Wearers kneel on this cover, which closes the front of a prosthetic shin over battery and plugs: up to 1,230 N on one spot. From the knee axis, the shin's outline lies 42 to 44 mm ahead between 15 and 45 mm down. Behind it the frame has a bridge, 40 mm wide, whose front face is 32.5 mm ahead, from 17 to 33 mm down. Above the bridge the thigh piece's nose sweeps a radius of 33.1 mm. The shoe's toe, which rests on the floor too when one kneels, is about 172 mm ahead and 493 mm down. The frame's sides are 51 mm across, with 4 mm blind holes at 21 mm ahead and 36.5 down, and 21.5 ahead and 54 down. A charging socket 139 mm down stays uncovered. It comes off by hand, gets wet, and 200 are made a year.

Kneeling needs a solid path to the frame. Between 12 mm above and 33 mm below the axis I fill the shell back to 35 mm ahead of it, which makes a pad about 7.5 mm thick at 15 mm down and stays 1.9 mm clear of the nose. Three ribs, 5 mm wide and 15 mm high, stop 0.3 mm off the bridge and meet it under load. Even if one rib takes it all, that is 1,230 N / 75 mm² = 16 MPa, a third of what PA12 bears.

With a smooth outer face, though, the load would miss the ribs. On a floor the toe tilts the shin 15°, and the cover would land about 8 mm above the axis, where the pad only spans the 41 mm between the frame's sides: even if all 29 mm of it above the bridge, 5.5 mm thick on average, share the bending, 1,230 N × 41 mm / 4 on 146 mm³ is 86 MPa, and PA12 breaks at about 48. With the shin level, as on a step, it would land 45 mm down, on 1.8 mm of wall over the battery. So a boss over the ribs, 18 to 32 mm down and 33 mm wide, stands out to 50 mm ahead of the axis, 6 mm beyond the rest of the cover. A step meets its flat face. A floor meets its rounded upper edge about 21 mm down, stays more than 3 mm clear of the pad above, and pushes towards the middle of the ribs.

Elsewhere the wall is 1.8 mm. The cover ends about 131 mm down, above the charging socket.

Four 3.8 mm studs click into the frame's holes. Their holding flanks are at 40°, so a firm pull at the fingernail notch frees them. A print can have thick pad and thin wall side by side, where a moulding would sink. It is painted white.

The part in CadQuery (millimetres):

```python
"""Front cover."""

import math
import cadquery as cq

BRIDGE_Z = (-33, -17)  # foot and top of the frame's bridge
FORK_HALF = 20.5
REBATE_HALF = 25.5
SHIN_ROWS = [(-186, -15, 25, 20.5, 5, 2, 2), (-174, -20.5, 30, 23, 5, 2.1, 2.1), (-158, -26, 34, 26.5, 5, 2.2, 2.2), (-135, -31, 38, 29.5, 4, 2.4, 2.3),
             (-105, -35.5, 41.5, 32, 3, 2.6, 2.3), (-75, -38.5, 43.5, 34, 2, 2.8, 2.3), (-45, -39, 44, 34.5, 1, 2.8, 2.4), (-15, -36, 42.5, 33.5, 0, 2.8, 2.7),
             (5, -35, 39.5, 32.5, 0, 3, 3), (15, -34, 36.5, 31.5, 0, 3, 3), (25, -32, 31, 28.5, 0, 3, 3)]
FRAME_FOOT = -183
COVER_TOP = 17
FRONT_SEAM = [(29.5, 24), (32.5, 10), (34, -4), (32.5, -15), (26.5, -20.5), (18.5, -23), (11.5, -27), (9, -34), (10.5, -42.5), (16.5, -55.5), (24.5, -70.5), (29, -82.5),
              (30, -95), (30, -108), (31, -121), (35, -129), (46, -133)]
COVER_WALL, SEAM_GAP = 1.8, 0.3
FRONT_CLIPS = [(21, -36.5), (21.5, -54)]
CLIP_D = 4
CLIP_BARB = 0.7
FRONT_FLANK = 40
FRONT_NAIL = (8.5, -46.5)
NAIL_R = 5.5
KNEE_PAD_X, KNEE_PAD_Z, KNEE_RIBS, KNEE_RIB = 35, (-33, 12), (-14, 0, 14), 5  # the pad's back and heights, and the middles and width of the ribs in front of the bridge
BRIDGE_FRONT = 32.5
KNEE_BOSS_X, KNEE_BOSS_R = 50, (6, 4)  # the boss that meets the floor: its face, and the radii of its corners and of the edge round its face


def shifted(curve, by):
    """The curve's points moved to the left of its run."""
    out = []
    for k, (x, y) in enumerate(curve):
        (x0, y0), (x1, y1) = curve[max(k - 1, 0)], curve[min(k + 1, len(curve) - 1)]
        length = math.hypot(x1 - x0, y1 - y0)
        out.append((x - by * (y1 - y0) / length, y + by * (x1 - x0) / length))
    return out


def between(x, y, z):
    return cq.Workplane().box(x[1] - x[0], y[1] - y[0], z[1] - z[0], centered=False).translate((x[0], y[0], z[0]))


def polar(r, angle):
    return r * math.cos(math.radians(angle)), r * math.sin(math.radians(angle))


def even(rows, count):
    """Rows at even steps, on curves that pass through the given ones and never overshoot them."""
    steps = [math.hypot(b[0] - a[0], max(abs(v - u) for u, v in zip(a[1:4], b[1:4]))) for a, b in zip(rows, rows[1:])]
    rates = [[(v - u) / h for u, v in zip(a, b)] for a, b, h in zip(rows, rows[1:], steps)]
    slopes = [rates[0], *([2 * p * q / (p + q) if p * q > 0 else 0 for p, q in zip(a, b)] for a, b in zip(rates, rates[1:])), rates[-1]]
    starts, out = [sum(steps[:k]) for k in range(len(steps) + 1)], []
    for i in range(count):
        s = i * starts[-1] / (count - 1)
        k = max(j for j in range(len(steps)) if starts[j] <= s)
        t, h = (s - starts[k]) / steps[k], steps[k]
        out.append([(1 + 2 * t) * (1 - t) ** 2 * a + t * (1 - t) ** 2 * h * p + t * t * (3 - 2 * t) * b + t * t * (t - 1) * h * q
                    for a, b, p, q in zip(rows[k], rows[k + 1], slopes[k], slopes[k + 1])])
    return out


def level_section(z, rear, front, half, mid, full_rear, full_front, count=20):
    points = []
    for k in range(count):
        c, s = polar(1, 360 * k / count)
        n, deep = (full_front, front - mid) if c > 0 else (full_rear, mid - rear)
        r = (abs(c) ** n + abs(s) ** n) ** (-1 / n)
        points.append(cq.Vector(mid + deep * r * c, half * r * s, z))
    tangent = cq.Vector(0, points[1].y, 0)
    edge = cq.Edge.makeSpline([*points, points[0]], tangents=[tangent, tangent], parameters=list(range(count + 1)), scale=False)
    return cq.Wire.assembleEdges([edge])


def hull(rows, inset=0.0, count=14):
    """The smooth solid through level sections, or the one that lies inset inside it."""
    rows, sections = even(rows, count), []
    for k, (z, rear, front, half, *rest) in enumerate(rows):
        a, b = rows[max(k - 1, 0)], rows[min(k + 1, count - 1)]
        less = [inset * math.hypot(1, (b[i] - a[i]) / (b[0] - a[0])) for i in (1, 2, 3)]
        sections.append(level_section(z, rear + less[0], front - less[1], half - less[2], *rest))
    return cq.Workplane(obj=cq.Solid.makeLoft(sections))


def shin_skin(inset=0.0):
    return hull(SHIN_ROWS, inset)


BACK = (-1, 0, 0)
SIDES = (-1, 1)


def ahead_of_seam(gap=0.0):
    seam = shifted(FRONT_SEAM, gap)
    return cq.Workplane("XZ").spline(seam).lineTo(60, seam[-1][1]).lineTo(60, seam[0][1]).close().extrude(100, both=True)


def cover_clips(places, going, flank):
    """Posts from the cover's wall, each with a stud that clicks into the frame's ledge: a flat ramp leads it in, and a flank that runs right to the shoulder lets go at a firm pull."""
    r, play, run = CLIP_D / 2 - 0.1, 0.2, 1 / math.tan(math.radians(flank))
    post = (
        cq.Workplane("XZ")
        .polyline([(0, -CLIP_BARB), (r - CLIP_BARB * run, -CLIP_BARB), (r + play * run, play), (3, play), (3, 15), (0, 15)])
        .close()
        .revolve(360, (0, 0, 0), (0, 1, 0))
    )
    ramp = (
        cq.Workplane("XZ")
        .polyline([(-0.3, -CLIP_BARB), (3.2, 3 * play), (3.2, -2), (-0.3, -2)])
        .close()
        .extrude(100, both=True)
    )
    post = post.cut(ramp).val()
    skin = shin_skin(COVER_WALL / 2)
    return [
        cq.Workplane(obj=post.moved(cq.Location(cq.Plane((x, side * REBATE_HALF, z), going, (0, side, 0))))).intersect(skin)
        for x, z in places
        for side in SIDES
    ]


def nail_notch(x, z):
    return cq.Workplane("XZ", origin=(x, 0, z)).circle(NAIL_R).extrude(-50)


pad = between((KNEE_PAD_X, 60), (-FORK_HALF, FORK_HALF), KNEE_PAD_Z)
for y in KNEE_RIBS:
    pad = pad.union(between((BRIDGE_FRONT + SEAM_GAP, 60), (y - KNEE_RIB / 2, y + KNEE_RIB / 2), (BRIDGE_Z[0], BRIDGE_Z[1] - 1)))

half, foot, top = KNEE_RIBS[-1] + KNEE_RIB / 2, BRIDGE_Z[0] + 1, BRIDGE_Z[1] - 1
# over the ribs, so that the load runs through them into the bridge; it is rooted in the pad
boss = (
    cq.Workplane("YZ", origin=(KNEE_PAD_X + 1, 0, (foot + top) / 2))
    .rect(2 * half, top - foot)
    .extrude(KNEE_BOSS_X - KNEE_PAD_X - 1)
    .edges("|X")
    .fillet(KNEE_BOSS_R[0])
    .faces(">X")
    .edges()
    .fillet(KNEE_BOSS_R[1])
)

piece = (
    shin_skin()
    .cut(shin_skin(COVER_WALL).cut(pad))
    .intersect(ahead_of_seam(SEAM_GAP).intersect(between((-100, 100), (-100, 100), (FRAME_FOOT, COVER_TOP))))
    .cut(nail_notch(*FRONT_NAIL))
    .union(boss)
)
for clip in cover_clips(FRONT_CLIPS, BACK, FRONT_FLANK):
    piece = piece.union(clip)

result = piece
```
